This part carries a glass encoder disc on the end of a motor shaft, and clamps the rear bearing's inner ring through a 9 mm shim. Zero is the shim's rear face; distances run backward.

The shaft's stub is 5.995 mm in diameter and ends at 5.9, with an M3 thread 6 deep in it. In front of it the bearing's journal, 6.004 in diameter, ends at 0.2. These places are for a shim 0.3 thick; it is picked from 0.1 to 0.6 to set the disc's height, and with the thinnest the journal ends at 0.4. The disc is 26 across and 0.8 thick, bored 8.0. Its front face belongs at 9.9, within 0.02, and its track must be centred within 0.005 of the hub's bore.

A fixed wall at 4.9 to 6.1 has a 9.6 hole. Farther back, stay within 15 mm diameter, clear of the light source. A circuit board lies at 12.2, with a 7.5 hole. Through that hole the part must be turned to its angle, and held there while it is fastened. Speed is up to 5,000 rpm; we need 50,000 a year.

Bore and disc seat have to be true to each other, which makes this a turned part, in free-cutting brass C360.

The nose is 8.6 mm across, so it passes the 9.6 hole with 0.5 a side and bears on the shim. The 6.0 mm bore ends at 6.4, 0.5 beyond the stub, so an end screw clamps the bearing and does not bottom on the shaft. A 0.3 lead-in alone clears the journal's end with the 0.3 shim, but is 0.1 too short with the thinnest, where the hub can bind before it seats. So the first 0.8 of the bore is opened to 6.2. That reaches 0.4 past the journal's end with the thinnest shim, enough for a bearing 0.12 narrow and a journal 0.2 long. An M3 x 6 cap screw seats at 8.4 and has 3.5 mm of thread. Its head lies inside a 6 mm counterbore.

The disc rests on a 13 mm flange. The pilot through it is 7.8 mm, 0.1 a side smaller than the disc's bore, which leaves room to centre the track before bonding.

A slot 2 wide and 0.8 deep crosses the rear end. A hollow key through the board turns the hub by it, while a driver inside the key tightens the screw.

The model, in CadQuery:

```python
"""Encoder hub. Its nose clamps the rear bearing's inner ring, through the shim.

Stations are distances behind the motor's mounting face. The shim's rear face is at HUB_AT, 68.3, and is z = 0 of the solid."""

import cadquery as cq

LEAD_IN = 0.3
REAR_BORE = 6
REAR_WIDE = 6
REAR_BEARING_AT = 62
HUB_SHIM_T = 0.3
HUB_AT = REAR_BEARING_AT + REAR_WIDE + HUB_SHIM_T
HUB_D = 8.6
HUB_BORE = REAR_BORE
HUB_RELIEF_D, HUB_RELIEF_DEEP = 6.2, 0.8  # clears the end of the bearing's journal, even with the thinnest shim
HUB_BORE_END = 74.7
HUB_SCREW_SEAT = 76.7
HUB_FLANGE_D, HUB_FLANGE_THICK = 13, 1.2
HUB_END = 80
HUB_HOLE, HUB_COUNTERBORE = 3.4, 6
HUB_SLOT, HUB_SLOT_DEEP = 2, 0.8  # for the hollow key that turns and holds the hub while the encoder is phased
DISC_AT = 78.2
DISC_BORE = 8
HUB_PILOT_D = DISC_BORE - 0.2  # room to centre the disc's track on the hub's bore while it is bonded


def turned(points):
    """Half a section, from (radius, z) corners, to revolve about z."""
    return cq.Workplane("XZ").polyline(points).close()


nose, bore, relief, flange, pilot = HUB_D / 2, HUB_BORE / 2, HUB_RELIEF_D / 2, HUB_FLANGE_D / 2, HUB_PILOT_D / 2
floor, seat, disc, end = (station - HUB_AT for station in (HUB_BORE_END, HUB_SCREW_SEAT, DISC_AT, HUB_END))
hub = turned([
    (bore + LEAD_IN, 0), (nose, 0), (nose, disc - HUB_FLANGE_THICK), (flange, disc - HUB_FLANGE_THICK),
    (flange, disc), (pilot, disc), (pilot, end - LEAD_IN), (pilot - LEAD_IN, end),
    (HUB_COUNTERBORE / 2, end), (HUB_COUNTERBORE / 2, seat), (HUB_HOLE / 2, seat), (HUB_HOLE / 2, floor),
    (bore, floor), (bore, HUB_RELIEF_DEEP), (relief, HUB_RELIEF_DEEP), (relief, bore + LEAD_IN - relief),
]).revolve(360, (0, 0, 0), (0, 1, 0))
slot = cq.Workplane("XY", origin=(0, 0, end)).rect(HUB_FLANGE_D, HUB_SLOT).extrude(-HUB_SLOT_DEEP)

result = hub.cut(slot)
```
